- Holds a 10-inch touch screen on the left mast post of a tow tractor, facing outward.
- Datum: the post's axis and the floor.
- The post is a painted 50 mm square tube. Its inward face has M4 threads 1,551 and 1,612 mm up.
- The screen sits in a sheet tray whose flat back lies 26 mm outward of the axis, 1 mm clear of the post.
- Four M4 screws go through saddle and tray into the screen: 40 mm fore and aft of the axis, 1,507 and 1,655 mm up.
- The screen's cable leaves the post's outward face through a 16 mm hole 1,470 mm up, which must stay open.
- The screen weighs 1.8 kg, and fingers push on its edges.
- Dry halls. 150 a year.

The threads are on one side of the post and the screen on the other, so the saddle has to reach round it. A hat section does that in one piece: the web lies on the inward face, two sides run past the post, and two flanges carry the tray. It is laser-cut from 3 mm DC01 and bent four times.

Inside it is 52 mm wide, 1 mm of play a side for paint on both parts. The flanges end 1 mm beyond the post, so the tray rests on them and not on the tube.

They reach 52 mm from the axis, 12 mm past the screw holes. The saddle runs from 1,497 to 1,664 mm up, which takes in all four screws and ends 19 mm above the cable hole.

CAD program (build123d, mm):

```python
"""Screen saddle. About the left post."""

import math
from build123d import *

SIDES = (-1, 1)  # right, left
CLEARANCE = {3: 3.4, 4: 4.5, 5: 5.5, 6: 6.6, 8: 9, 10: 11, 12: 13.5}  # ISO 273, medium


def corners(across, high, centre=(0, 0)):
    return [(centre[0] + i * across / 2, centre[1] + j * high / 2) for i in SIDES for j in SIDES]


POST = 50
POST_X = -23
SADDLE_Z, SADDLE_T, SADDLE_HALF, SADDLE_SCREWS_Z, SADDLE_PLAY = (1497, 1664), 3, 52, (1551, 1612), 1
SCREEN_SCREWS = corners(80, 148, (POST_X, 1581))
WAYS = {"x": Vector(1, 0, 0), "y": Vector(0, 1, 0), "z": Vector(0, 0, 1)}
CUT = Mode.SUBTRACT


def plane_at(axis, level):
    """Across x the sketch reads (y, z), across y (x, z), across z (x, y)."""
    return {"x": Plane.YZ.offset(level), "y": Plane.XZ.offset(-level), "z": Plane.XY.offset(level)}[axis]


def course(points, closed=False):
    """Lines and arcs through corners (u, v) or (u, v, radius)."""
    spots, runs = [Vector(p[0], p[1]) for p in points], []
    for k, spot in enumerate(spots):
        radius = points[k][2] if len(points[k]) > 2 and (closed or 0 < k < len(spots) - 1) else 0
        if not radius:
            runs.append((spot,))
            continue
        back, on = (spots[k - 1] - spot).normalized(), (spots[(k + 1) % len(spots)] - spot).normalized()
        half = math.acos(back.dot(on)) / 2
        reach = radius / math.tan(half)
        runs.append((spot + back * reach, spot + (back + on).normalized() * (radius / math.sin(half) - radius), spot + on * reach))
    edges = []
    for k, run in enumerate(runs):
        if len(run) == 3:
            edges.append(Edge.make_three_point_arc(*run))
        following = runs[(k + 1) % len(runs)][0]
        if (closed or k < len(runs) - 1) and (following - run[-1]).length > 1e-6:
            edges.append(Edge.make_line(run[-1], following))
    return Wire(edges)


def beside(points, gap, closed=False):
    """The same corners, gap to the left of the way they run; the radii follow."""
    spots, moved = [Vector(p[0], p[1]) for p in points], []
    for k, spot in enumerate(spots):
        before = (spot - spots[k - 1]).normalized() if closed or k else None
        after = (spots[(k + 1) % len(spots)] - spot).normalized() if closed or k < len(spots) - 1 else before
        before = after if before is None else before
        to = spot + Vector(-before.Y - after.Y, before.X + after.X) * (gap / (1 + before.dot(after)))
        radius = points[k][2] - math.copysign(1, before.cross(after).Z) * gap if len(points[k]) > 2 else 0
        moved.append((to.X, to.Y, radius) if radius > 0 else (to.X, to.Y))
    return moved


def folded(points, thickness):
    """The section of a bent sheet that lies to the left of the points."""
    return [*points, *beside(points, thickness)[::-1]]


def pad(axis, levels, points, mode=Mode.ADD):
    """Extrudes an outline along an axis, from one level to the other."""
    with BuildSketch(plane_at(axis, min(levels))) as sketch:
        add(Face(course(points, closed=True)))
    extrude(sketch.sketch, abs(levels[1] - levels[0]), dir=WAYS[axis], mode=mode)


def rounds(axis, levels, diameter, places=((0, 0),), mode=Mode.ADD):
    with BuildSketch(plane_at(axis, min(levels))) as sketch:
        with Locations(*places):
            Circle(diameter / 2)
    extrude(sketch.sketch, abs(levels[1] - levels[0]), dir=WAYS[axis], mode=mode)


def holes(axis, levels, diameter, places=((0, 0),)):
    rounds(axis, levels, diameter, places, CUT)


half, floor = POST / 2 + SADDLE_PLAY, -POST / 2
line = [(-SADDLE_HALF, half), (-half, half, 2 * SADDLE_T), (-half, floor, SADDLE_T), (half, floor, SADDLE_T), (half, half, 2 * SADDLE_T), (SADDLE_HALF, half)]
with BuildPart() as saddle:
    pad("z", SADDLE_Z, folded(line, -SADDLE_T))
    holes("y", (-POST, 0), CLEARANCE[4], [(0, z) for z in SADDLE_SCREWS_Z])
    holes("y", (0, POST), CLEARANCE[4], [(x - POST_X, z) for x, z in SCREEN_SCREWS])

result = saddle.part
```
